Ten a year, please: the side wall of a robot's electronics body that carries the battery case. Datum: lower front corner of the outer face; u back, h up, in mm.

It fits between end walls 274 apart, a floor (h 0) and a lid frame (h 45). Electronics start 16 inside the outer face. M3 screws, 6.7 in from that face, come up at u 16/156/258 and down at u 21/38/80/139/198/234/257.

The case weighs about 20 N, centred 40 outboard. Two M4 screws at u 71 and 181, h 10, hold it through 10 mm round spacers, and a hanger on the lid frame holds its top. Two switch brackets take M3 screws at u 9 and u 232, each at h 12/33.

Grommets, for at most 2.5 of metal, need a 20 mm hole at (106, 24) and 7 mm holes at (26, 32) and (262, 32). It's dry inside and out.

Screws come from three directions, while the grommets need thin metal. A channel milled from 12 mm 6061 flat bar gives both.

Four pockets from inside leave a web of 2.5 mm, which suits the grommets, and 7 mm flanges at top and bottom for the M3 threads. The pockets stop wherever something hangs on the wall. Solid posts 12 mm wide stand centred on u 71 and 181, so the case's M4 screws get 12 mm of thread and the spacers press on full metal. Another post at u 232 and the solid front end hold the brackets' M3 screws, with 8 mm of thread.

The case's moment is small, 20 N × 40 mm = 0.8 N m, so the posts are sized by the threads and not by stress. Pocket corners of 4.5 mm radius suit a common cutter.

The model, in build123d:

```python
"""Left wall. x runs to the front and y up, from the robot's own origin: u = 126 - x, h = y - 110. The outer face is z = 0, the inside toward -z."""

from collections import namedtuple
from build123d import *

RIGHT, BACK, UP = Vector(1, 0, 0), Vector(0, 1, 0), Vector(0, 0, 1)
TRIPOD = 6.35  # 1/4-20 UNC, not used in this wall
THREAD_PITCH = {2: 0.4, 3: 0.5, 4: 0.7, 5: 0.8, 6: 1, TRIPOD: 1.27}
CLEARANCE = {2: 2.4, 3: 3.4, 4: 4.5, 5: 5.5, 6: 6.6}
FLOOR_Z = 107.5
BODY_X = 97
BODY_FRONT = -141
BODY_REAR = 163
WALL_Z = 110
FRAME_Z = 155
SIDE_WALL_T, END_WALL_T, WALL_WEB, WALL_FLANGE = 12, 15, 2.5, 7
WALL_BAND, WALL_RECESS = 6, 0.6
ROOM_FRONT = BODY_FRONT + END_WALL_T
ROOM_REAR = BODY_REAR - END_WALL_T
LID_Y = 13
LID_SCREW_X = 90.3
LID_SCREW_Y = 144
AERIAL_AT = (-100, 142)
BATTERY_LEAD_AT = (-20, 134)
REAR_SWITCH_LEAD_AT = (136, 142)
GROMMET = (5.4, 7, 3.5, 10)
BATTERY_GROMMET = (18, 20, 3.5, 24)  # passes an XT60 plug
BOX_X = -137
BOX_W = 66
BOX_WALL = 1.8
BOX_STAYS = [(-55, 120), (55, 120)]
GUSSET_T = 3
FRONT_GUSSET_Y = -136
REAR_GUSSET_Y = 125
GUSSET_FOOT_SCREWS = [(19, 122), (19, 143)]


def at(origin, z_dir=UP, x_dir=None):
    return Location(Plane(origin=origin, x_dir=x_dir, z_dir=z_dir))


def level(points, z):
    return [(x, y, z) for x, y in points]


Drilling = namedtuple("Drilling", "at along d depth tap thread sink ream", defaults=(0, 0, 0, False))


def plain(d, points, depth, along=-UP):
    return [Drilling(Vector(p), along, d, depth) for p in points]


def clear(size, points, depth, along=-UP):
    return plain(CLEARANCE[size], points, depth, along)


def sunk(size, points, depth, along=-UP):
    return [h._replace(sink=round(2.24 * size, 2)) for h in clear(size, points, depth, along)]


def tapped(size, points, thread, along=-UP):
    pitch = THREAD_PITCH[size]
    return [Drilling(Vector(p), along, round(size - pitch, 2), thread + 3 * pitch, size, thread) for p in points]


def beyond(holes, size, thread):
    """The tapped holes that take the screws of these through holes."""
    return [tapped(size, [h.at + h.along * h.depth], thread, h.along)[0] for h in holes]


def moved(place, holes):
    turn = Location((0, 0, 0), place.orientation)
    return [h._replace(at=(place * Pos(h.at)).position, along=(turn * Pos(h.along)).position) for h in holes]


def within(place, holes):
    return moved(place.inverse(), holes)


def drill(holes):
    """Cuts the holes from the part in hand; a thread stands at its major diameter."""
    tools = []
    for h in holes:
        r = (h.tap or h.d) / 2
        mouth = [(h.sink / 2, 0), (r, h.sink / 2 - r)] if h.sink else [(r, 0)]
        core = [(r, h.thread), (h.d / 2, h.thread)] if h.tap else []
        section = [(0, 0), *mouth, *core, (h.d / 2, h.depth), (0, h.depth)]
        face = Face(Wire.make_polygon([(a, 0, b) for a, b in section]))
        tools.append(Solid.revolve(face, 360, Axis.Z).moved(at(h.at, h.along)))
    add(tools, mode=Mode.SUBTRACT)


def outline(points, radius=1):
    """A polygon with round corners; a point's third number is a radius of its own."""
    with BuildSketch(mode=Mode.PRIVATE) as sketch:
        Polygon(*[p[:2] for p in points], align=None)
        for p in points:
            if r := p[2] if len(p) > 2 else radius:
                fillet(sketch.vertices().sort_by_distance((*p[:2], 0))[0], r)
    face = sketch.sketch.face()
    return face if face.normal_at().Z > 0 else -face


def panel(x0, x1, y0, y1, radius=1):
    return outline([(x0, y0), (x1, y0), (x1, y1), (x0, y1)], radius)


def layer(face, z0, z1, mode=Mode.ADD):
    """Adds or cuts the outline between two heights."""
    extrude(face.moved(Pos(0, 0, z0)), z1 - z0, dir=UP, mode=mode)


LEFT_WALL = at((-BODY_X, 0, 0), -RIGHT, -BACK)
WALL_FEET = {"front": [(x, BODY_FRONT + END_WALL_T / 2) for x in (-80, 80)], "rear": [(x, BODY_REAR - END_WALL_T / 2) for x in (-80, 80)],
             "left": [(-LID_SCREW_X, y) for y in (-110, 30, 132)], "right": [(LID_SCREW_X, y) for y in (-110, 30, 132)]}
WALL_SCREWS = {wall: sunk(3, level(points, FLOOR_Z), WALL_Z - FLOOR_Z, UP) for wall, points in WALL_FEET.items()}
LID_POINTS = {"front": [(72 * k, LID_Y - LID_SCREW_Y) for k in (-1, 0, 1)], "rear": [(72 * k, LID_Y + LID_SCREW_Y) for k in (-1, 0, 1)],
              "left": [(-LID_SCREW_X, LID_Y + 59 * k) for k in range(-2, 3)], "right": [(LID_SCREW_X, LID_Y + 107 * k) for k in (-1, 0, 1)]}
FRAME_POINTS = {"front": [(0.5 * x, y) for x, y in LID_POINTS["front"][::2]], "rear": [(0.5 * x, y) for x, y in LID_POINTS["rear"][::2]],
                "left": [(-LID_SCREW_X, y) for y in (-88, 108)], "right": [(LID_SCREW_X, y) for y in (-115, 90)]}
STAY_L = -BODY_X - BOX_X - BOX_W / 2
STAY_SCREWS = clear(4, [(BOX_X + BOX_W / 2 - BOX_WALL, y, z) for y, z in BOX_STAYS], BOX_WALL + STAY_L, RIGHT)
GUSSETS = {1: at((-BODY_X, FRONT_GUSSET_Y, 0), BACK, -RIGHT), -1: at((-BODY_X, REAR_GUSSET_Y, 0), -BACK, -RIGHT)}
gusset_foot_screws = lambda hand: clear(3, [(GUSSET_T, hand * z, y) for y, z in GUSSET_FOOT_SCREWS], GUSSET_T, -RIGHT)
Wall = namedtuple("Wall", "start end t pockets holes windows", defaults=((),))


def wall_holes(name, place):
    return within(place, [*beyond(WALL_SCREWS[name], 3, WALL_FLANGE + 1), *tapped(3, level(LID_POINTS[name] + FRAME_POINTS[name], FRAME_Z), WALL_FLANGE + 2)])


def through(d, x, point, t=WALL_WEB):
    return plain(d, [(x, *point)], t, RIGHT if x < 0 else -RIGHT)


LEFT_WALL_PLAN = Wall(-ROOM_REAR, -ROOM_FRONT, SIDE_WALL_T, [(-ROOM_REAR + 3, -112), (-100, -61), (-49, 49), (61, 111)], wall_holes("left", LEFT_WALL) + within(LEFT_WALL, [
    *beyond(STAY_SCREWS, 4, SIDE_WALL_T), *[h for hand, place in GUSSETS.items() for h in beyond(moved(place, gusset_foot_screws(hand)), 3, 8)],
    *through(GROMMET[1], -BODY_X, AERIAL_AT), *through(BATTERY_GROMMET[1], -BODY_X, BATTERY_LEAD_AT), *through(GROMMET[1], -BODY_X, REAR_SWITCH_LEAD_AT)]))


def wall_pockets(wall):
    return [panel(u0, u1, WALL_Z + WALL_FLANGE, FRAME_Z - WALL_FLANGE, 4.5) for u0, u1 in wall.pockets]


def wall_recess(wall):
    return panel(wall.start + 2.5, wall.end - 2.5, WALL_Z + WALL_BAND, FRAME_Z - WALL_BAND, 4.5) if wall.t == END_WALL_T else None


wall = LEFT_WALL_PLAN

with BuildPart() as part:
    layer(panel(wall.start, wall.end, WALL_Z, FRAME_Z, 0), -wall.t, 0)
    for pocket in wall_pockets(wall):
        layer(pocket, -wall.t, -WALL_WEB, Mode.SUBTRACT)
    if recess := wall_recess(wall):
        layer(recess, -WALL_RECESS, 0, Mode.SUBTRACT)
    for window in wall.windows:
        layer(window, -wall.t, 0, Mode.SUBTRACT)
    drill(wall.holes)

result = part.part
```
